- Carries one drive motor of a robot car, left or right, upright beside the deck. 2,000 a year; one pattern for both sides is wanted.
- Datum: a centre point. Angles rise from straight ahead.
- Two deck brackets: M4, 31.5 mm out at 0° and 180°.
- Gear motor flat on the outer face: shaft 46 mm out at 230°, body running back over the datum. Its two M3 screws are 17.5 mm apart, 20.5 mm short of the shaft.
- On the motor's inner face, a 4 mm peg stands 2 mm proud at 34.75 mm from the datum, and a strap hook 1 mm proud at 14 mm.
- Also M4: wing bracket at 100° and cable clip at −40°, both 31.5 mm out; light holder at 50°, 25.5 mm out.
- Loads: 0.078 N m motor torque; a 5 N knock on the wheel, 48.5 mm outside the plate, or on a sensor arm, up to 83 mm from the wing bracket.

The M4 points lie round a centre that the motor's hook must reach into, so the plate becomes a ring: 73 mm outside, 53 mm inside, with a 10 mm band. It is laser-cut from 4 mm MDF.

A full circle would reach 36.5 mm and lift the motor on its peg. A flat at 30.5 mm clears the peg by 2.25 mm, and the straight band behind it takes the two M3 holes. The opposite flat carries the light holder's hole.

Six M4 holes lie at 50°, 90° and 130° to each side of the motor's axis. This is symmetrical, so the same ring turned over serves the other side, and each side leaves two holes free.

Stalled, the motor puts 78 / 17.5 = 4.5 N on each screw. The knock on the sensor arm is the worse one: 5 × 83 = 415 N mm, shared by the band on both sides of the bracket's hole, 13.3 mm³ each. That is 16 MPa, against 23 for thin MDF.

The part in CadQuery (millimetres):

```python
"""Side ring. The origin is the datum, on the inner face; +x points to the motor's shaft, at 230° from straight ahead."""

import cadquery as cq

PLATE = 4  # MDF
HOLE = 5  # in the plates, for M4
GRID = 21
RING_R = 1.5 * GRID  # of its holes
RING_FLAT = 25.5  # of the holes in its two flats
RING_BAND = 10
MOTOR_SLANT = 50  # to the deck
RING_HOLES = (MOTOR_SLANT, 90, 180 - MOTOR_SLANT)  # from the motor's axis, to each side
M3_HOLE = 3.4
MOUNT_PITCH = 17.5

ring = (
    cq.Workplane("XY")
    .circle(RING_R + RING_BAND / 2)
    .extrude(PLATE)
    .intersect(cq.Workplane("XY").rect(2 * RING_FLAT + RING_BAND, 3 * RING_R).extrude(PLATE))
    .faces(">Z")
    .workplane(origin=(0, 0, PLATE))
)
for start in RING_HOLES:
    ring = ring.polarArray(RING_R, start, 360, 2).hole(HOLE)
ring = (
    ring.pushPoints([(-RING_FLAT, 0)])
    .hole(HOLE)
    .pushPoints([(RING_FLAT, -MOUNT_PITCH / 2), (RING_FLAT, MOUNT_PITCH / 2)])
    .hole(M3_HOLE)  # TT gear motor's mounting holes
)

# the opening
opening = (
    cq.Workplane("XY")
    .circle(RING_R - RING_BAND / 2)
    .extrude(PLATE)
    .intersect(cq.Workplane("XY").rect(2 * RING_FLAT - RING_BAND, 2 * RING_R).extrude(PLATE))
)

result = ring.cut(opening)
```
